Top and sloping control panel of a bench heater-shaker. In mm: x, y from the plan's middle, z from the bench.
- Flush walls below: 200x235 at z 4, rear corners R25, front R32, sides R345 forward of y −20, leaning in 2.5°.
- Their edge: arc through (y,z) (−120,58.3), (−73,85.5), (−32,119.5), then level; behind y −78 a 1.5 lip, 1.6 inside.
- Posts with M4 studs end at (±79,−82,79), (±82,98,109).
- A hot basin, 107x73, orbits (0,24) at 1.5. Its skirt, 126x94 inside, hangs to z 123.4; roof 125.2, rising 12° inward. Clearance 1.
- 10 mL spills stay out.
- Panel falls 49.5° from (y,z) (−62.5,124). On it (x,down): display 63x35 at (0,31), 8 deep, screws (±36,15), (±36,47); 10 mm keys at (−46/−26/−6/14,62.5); 7 mm knob neck (46.5,57.5); switch board 11.5 deep, screws (−57/−16/24,66.5), (59.5,57.5); flush 0.3 film, 138 to 134 wide, 5 to 74 down.
- Mains inside; no slanted slides; 3,000 yearly.

The cover keeps spills out round a hot, moving basin and carries the controls. It is injection moulded with 3 mm walls in PC-ABS V0, which is flame retardant and stands more warmth than plain ABS.

The 113 x 79 mm opening leaves the basin about 1.2 mm at the ends of its orbit. A rim round it rises to z 124.8, 1.4 mm above the skirt's lower edge, so liquid cannot run straight in. Outside the rim a recess sinks to z 122. The skirt passes 1.4 mm above its floor, and it holds (160 x 150 − 117 x 83) x 2 mm³ = 29 mL, less the corners.

The mould opens vertically. The panel's openings are therefore upright, and long enough to leave the way square to the panel free. Upright ribs end parallel to the panel, as seats for display and board. Their 1.75 mm pilot holes are drilled afterwards, which saves slanted slides.

Four bosses with M4 inserts stand on the posts. A rebate fits over the walls' lip with 0.2 mm of play.

The model, in build123d:

```python
"""Cover."""

from functools import cache
from math import asin, cos, degrees, radians, sin
from build123d import *

width, depth, foot_z, top_z = 200, 235, 4, 124
wall, wall_draft = 3, 2.5
cove_r = wall / 2  # the cover's inside corners
front_r, side_r, side_y, rear_r = 32, 345, -20, 25  # the sides sweep in toward the front
slope, crease_y, flank_x, flank_r = 49.5, -62.5, 70, 26
seam_z = 119.5
seam_arc = [(-120, 58.3), (-73, 85.5), (-32, seam_z)]
lip_h = 1.5
lip_t = 1.4
lip_y = -78
recess_size, recess_z, recess_blend = (162, 152, 20), 122, 3
opening, rim_t, rim_z = (113, 79, 8), 2, 124.8
posts = {70: [(-79, -82), (79, -82)], 100: [(-82, 98), (82, 98)]}  # by length
panel = Plane((0, crease_y, top_z), (1, 0, 0), (0, -sin(radians(slope)), cos(radians(slope))))
overlay_top, overlay_bottom, overlay_t = (69, -5), (67, -74), 0.15
overlay_sink = 2 * overlay_t  # the closed film and its backing lie flush
display_y = -31
display_z = -8
display_screws = [(x, display_y + y) for x in (-36, 36) for y in (-16, 16)]
key_y = -62.5
keys = [(-46 + 20 * i, key_y) for i in range(4)]
knob_at = (46.5, -57.5)
key_board_z = -11.5
key_board_screws = [*[(x, -66.5) for x in (-57, -16, 24)], (59.5, knob_at[1])]
panel_openings = [([(0, display_y)], (64.4, 36.4, 1)), (keys, (13, 12, 3)), ([knob_at], (9, 9, 3))]
panel_seats, pilot_d, pilot_z = [(display_screws, display_z), (key_board_screws, key_board_z)], 1.75, -2.2
block_y = 25.5
throw = 1.5
drive_y = block_y - throw
chassis_z = 7
chassis_t = 2
floor_z = chassis_z + chassis_t
CUT = Mode.SUBTRACT


def pad(size, z0, z1, draft=0, at=(0, 0), on=Plane.XY, mode=Mode.ADD):
    """A rounded rectangle (length, width, radius), extruded from z0 to z1."""
    with BuildSketch(on.offset(z0)) as sketch:
        with Locations(at):
            RectangleRounded(*size)
    extrude(sketch.sketch, z1 - z0, taper=draft, mode=mode)


def rounds(places, d, z0, z1, draft=0, on=Plane.XY, mode=Mode.ADD):
    """Circles, extruded from z0 to z1: bosses or holes."""
    with BuildSketch(on.offset(z0)) as sketch:
        with Locations(*places):
            Circle(d / 2)
    extrude(sketch.sketch, z1 - z0, taper=draft, mode=mode)


def grown(size, by):
    return size[0] + 2 * by, size[1] + 2 * by, size[2] + by


def level(part, z):
    """The edges that lie at one height."""
    return part.edges().filter_by(lambda edge: all(abs((edge @ t).Z - z) < 1e-4 for t in (0, 0.5, 1)))


def plan(inset):
    """The outline at the foot of the shell."""
    turn = degrees(asin((side_y + depth / 2 - front_r) / (side_r - front_r)))
    with BuildSketch() as sketch:
        with BuildLine():
            FilletPolyline((0, depth / 2), (width / 2, depth / 2), (width / 2, side_y), radius=rear_r)
            side = JernArc((width / 2, side_y), (0, -1), side_r, -turn)
            corner = JernArc(side @ 1, side % 1, front_r, turn - 90)
            Line(corner @ 1, (0, -depth / 2))
            mirror(about=Plane.YZ)
        make_face()
        offset(amount=-inset)
    return sketch.sketch


@cache
def walls(inset):
    with BuildPart() as part:
        extrude(plan(inset).moved(Pos(0, 0, foot_z)), top_z - foot_z, (0, 0, 1), taper=wall_draft)
    return part.part


@cache
def hood(inset):
    """The walls, cut by the top and by the sloping front with its round flanks."""
    with BuildPart() as part:
        add(walls(inset))
        with BuildSketch(Plane(panel.origin, panel.x_dir, -panel.y_dir)):
            with Locations((0, -inset)):
                RectangleRounded(2 * (flank_x + flank_r - inset), 2 * depth, flank_r - inset, align=(Align.CENTER, Align.MAX))
        extrude(amount=depth, both=True, mode=Mode.INTERSECT)
        if inset:
            split(bisect_by=Plane.XY.offset(top_z - inset), keep=Keep.BOTTOM)
            fillet(level(part, top_z - inset), cove_r)
    return part.part


@cache
def under_seam(drop):
    """All that lies lower than drop under the seam."""
    with BuildPart() as part:
        with BuildSketch(Plane.YZ):
            with BuildLine():
                ThreePointArc(*seam_arc)
                Polyline(seam_arc[2], (depth, seam_z), (depth, -top_z), (-depth, -top_z), (-depth, seam_arc[0][1]), seam_arc[0])
            make_face()
        extrude(amount=width, both=True)
    return part.part.moved(Pos(0, 0, -drop))


def lip(play):
    return (walls(lip_t + play) & under_seam(-lip_h)).split(Plane.XZ.offset(-lip_y - play), Keep.BOTTOM)


def overlay_outline(margin=0):
    (top_x, top_y), (low_x, low_y) = overlay_top, overlay_bottom
    with BuildSketch() as sketch:
        Polygon((-low_x, low_y), (low_x, low_y), (top_x, top_y), (-top_x, top_y), align=None)
        fillet(sketch.vertices().group_by(Axis.Y)[0], 5)
        fillet(sketch.vertices().group_by(Axis.Y)[-1], 2.5)
        offset(amount=margin)
    return sketch.sketch


def cover_moulding():
    centre = (0, drive_y)
    with BuildPart() as cover:
        add(hood(0))
        nose = cover.edges().filter_by(GeomType.LINE).filter_by(Axis.X).sort_by(Axis.Z)[2]
        fillet(nose, 3)
        fillet(level(cover, top_z), 1.5)
        add([under_seam(0), hood(wall), lip(0)], mode=CUT)
        pad(grown(recess_size, 1.2), top_z - wall, recess_z - wall, 45, centre)
        pad(recess_size, top_z, recess_z, 45, centre, mode=CUT)
        fillet(cover.faces().filter_by(Plane.XY).sort_by(Axis.Z)[-1].inner_wires()[0].edges() + level(cover, recess_z).filter_by(
            lambda edge: abs(edge.center().X) < recess_size[0] / 2 and abs(edge.center().Y - drive_y) < recess_size[1] / 2), recess_blend)
        pad(grown(opening, rim_t), recess_z, rim_z, 2, centre)
        pad(opening, recess_z - wall, rim_z, 2, centre, mode=CUT)
        for length, places in posts.items():
            with BuildPart(mode=Mode.PRIVATE) as bosses:
                rounds(places, 9.5, floor_z + length, top_z, -0.6)
                rounds(places, 4.8, floor_z + length, top_z, 0.6, mode=CUT)
                rounds(places, 5, floor_z + length, floor_z + length + 8, mode=CUT)  # inserts M4, as set
                add(hood(wall / 2), mode=Mode.INTERSECT)
            add(bosses.part)
        with BuildSketch(panel):
            add(overlay_outline(0.7))
        extrude(amount=-overlay_sink, taper=55, mode=CUT)
        for places, (across, along, radius) in panel_openings:
            for place in places:  # openings behind the overlay draw upright with the core
                x, y, z = panel.from_local_coords((*place, -(wall + overlay_sink) / 2))
                span = along * cos(radians(slope)) + (wall - overlay_sink) * sin(radians(slope))
                pad((across, span, radius), z - along / 2 - 3, z + along / 2 + 3, 0.6, (x, y), mode=CUT)
        for places, height in panel_seats:
            with BuildPart(mode=Mode.PRIVATE) as ribs:  # upright ribs whose ends lie parallel to the panel
                for x, y, z in [panel.from_local_coords((*place, height)) for place in places]:
                    pad((4, 16, 1), z - 2.2, z + 16, -0.6, (x, y - 6))
                split(bisect_by=panel.offset(height), keep=Keep.TOP)
                split(bisect_by=panel.offset(-wall + 0.5), keep=Keep.BOTTOM)
            add(ribs.part)
    return cover.part


with BuildPart() as cover:
    add(cover_moulding())
    for places, height in panel_seats:  # the pilot holes are drilled, as the mould has no slanted slide
        rounds(places, pilot_d, height, pilot_z, on=panel, mode=CUT)

result = cover.part
```
